- Supports the rear guide fence of a pallet conveyor in a pallet inverter. Datum: the seat's middle, and the wall's plane (toward the pallet is negative).
- It starts from the conveyor's vertical side plate at -64 mm.
- The conveyor's idler shaft, 30 mm thick, lies 644 mm to one side and ends at -20 mm. It is dropped in from above, past the shelf's end.
- The fence is a 6 mm thick bar, 50 mm high, standing on it with its back at +5 mm. It is straight for 1,000 mm; its flared ends reach 646 mm sideways and about 40 mm back.
- Photocell plates, 50 mm wide, stand at 485 mm either side, from +70 to +76 mm.
- Between 300 mm left and right, moving pallet hooks come as near as +9 mm from behind.
- A lock presses the pallet against the fence with up to 10 kN, at most 50 mm above the fence's foot.
- The whole conveyor may be turned upside down. 36 a year. 12 of them go on a conveyor that stands on the floor: there the fence's back is at -9 mm and the idler shaft 794 mm to one side, with one photocell plate and no lock or hooks.

The fence needs a level ledge along its whole length, so this is one flat plate of S355, 6 mm thick. It is laser cut and welded edge-on to the side plate along 1,120 mm.

The push runs through the plate's plane into the conveyor. Only its height above the plate bends it: 10 kN x 53 mm = 0.53 kN m. On 1,120 x 6 mm that is about 79 MPa.

The back edge follows what stands behind. In the middle it stops at +7 mm: 2 mm past the fence for a light weld, and 2 mm short of the hooks. That weld alone cannot hold the push, which tips the fence backward: 10 kN x 50 mm on a 1.4 mm throat, 1,000 mm long, is about 1,500 MPa. So the fence also needs a weld of 4 mm throat along its front foot, where the pallet passes 25 mm above the plate. With the fence's 6 mm as lever, that one carries 83 N/mm, or about 21 MPa. Beyond 450 mm either side it reaches back to +81 mm. These ears carry the flared fence ends and the photocell plates, with 5 mm left behind the plates for welding.

The plate is 1,300 mm wide overall. Its ends slant in to 1,120 mm at the weld. It is symmetrical, so it cannot be fitted wrong way round.

CAD program (CadQuery, mm):

```python
"""Fence shelf. Reaches from the conveyor's side plate under the fence; its ears carry the photocell plates."""

import cadquery as cq

DECK_Y = -540
STRAND_Y = (-440, 0, 440)
STRAND_GAP = 48
OUTER_PLATE_T = 12
STRAND_OUT = STRAND_Y[2] + STRAND_GAP / 2 + OUTER_PLATE_T
FENCE = (1000, 50, 6)
FENCE_Y = -1
FENCE_FLARE = 150
SEAT_EYE_X = 485
SEAT_EYE_Y = 70
EYE_TAB = (120, 50, 6)

root, back, ear, end = DECK_Y + STRAND_OUT, FENCE_Y + FENCE[2] + 2, SEAT_EYE_Y + EYE_TAB[2] + 5, FENCE[0] / 2 + FENCE_FLARE
half = [(end - 90, root), (end, 0), (end, ear), (SEAT_EYE_X - 35, ear), (SEAT_EYE_X - 45, back)]
shelf = (
    cq.Workplane("XY")
    .polyline(half + [(-x, y) for x, y in half[::-1]])
    .close()
    .extrude(FENCE[2])
)

result = shelf
```
